Each swinging knife of a flail rotor needs a bearing surface that an M12 bolt can clamp solid between two lugs. The lugs' inner faces are 9.6 mm apart. The bolt's plain shank passes through and tightens the stack with about 46 kN. Two hardened blades, each 4 mm thick with a 20.5 mm eye, hang side by side on the part and must swing freely while it stands still; at 2,850 rpm they pull outward with 1.5 kN. Dust and sand get in, and there is no grease. With 20 on each machine and 60 machines, 1,200 are needed a year, plus spares.

The blades should wear this part and not the bolt or the lugs, so it is a plain ring of C45, turned, hardened and then ground on both ends.

The length matters most. At 9.55 mm it slides between the lugs with 0.05 mm to spare, and the bolt closes that gap without bending them. This holds only for bare lugs: the rotor is painted, and 0.06 mm of paint on each inner face would keep the ring out, or let the bolt go slack as it creeps. These faces must be masked before painting. Two blades take up 8 mm, so 1.55 mm of side play remains and they swing freely with dirt between them. Hardening moves the ends, which is why they are ground to length afterwards.

The outside is 20 mm, half a millimetre under the blades' eyes. The pull of 1.5 kN on 20 x 8 mm is only 9 MPa, which suits a dry joint. The bore is 12.2 mm for the bolt's shank. With 0.3 mm chamfers the end faces keep 167 mm², so the clamping force presses them with 275 MPa. Hardened steel carries that, and so do the softer lugs of S355, which yield at 355 MPa.

The model, in build123d:

```python
"""Knife bush. Hangs from z = 0; stock is what the lathe leaves on each end for grinding."""

from build123d import *

KNIFE_GAP = 9.6
KNIFE_BUSH_D = 20
KNIFE_BUSH_L = KNIFE_GAP - 0.05


def turned(*profile, mode=Mode.ADD):
    """A (radius, z) profile revolved about z."""
    with BuildSketch(Plane.XZ, mode=Mode.PRIVATE) as shape:
        Polygon(*profile, align=None)
    revolve(shape.sketch, Axis.Z, mode=mode)


stock = 0

r, R, top, foot, c = 6.1, KNIFE_BUSH_D / 2, stock, -KNIFE_BUSH_L - stock, 0.3 + stock
with BuildPart() as p:
    turned((r + c, foot), (R - c, foot), (R, foot + c), (R, top - c), (R - c, top), (r + c, top), (r, top - c), (r, foot + c))

result = p.part
```
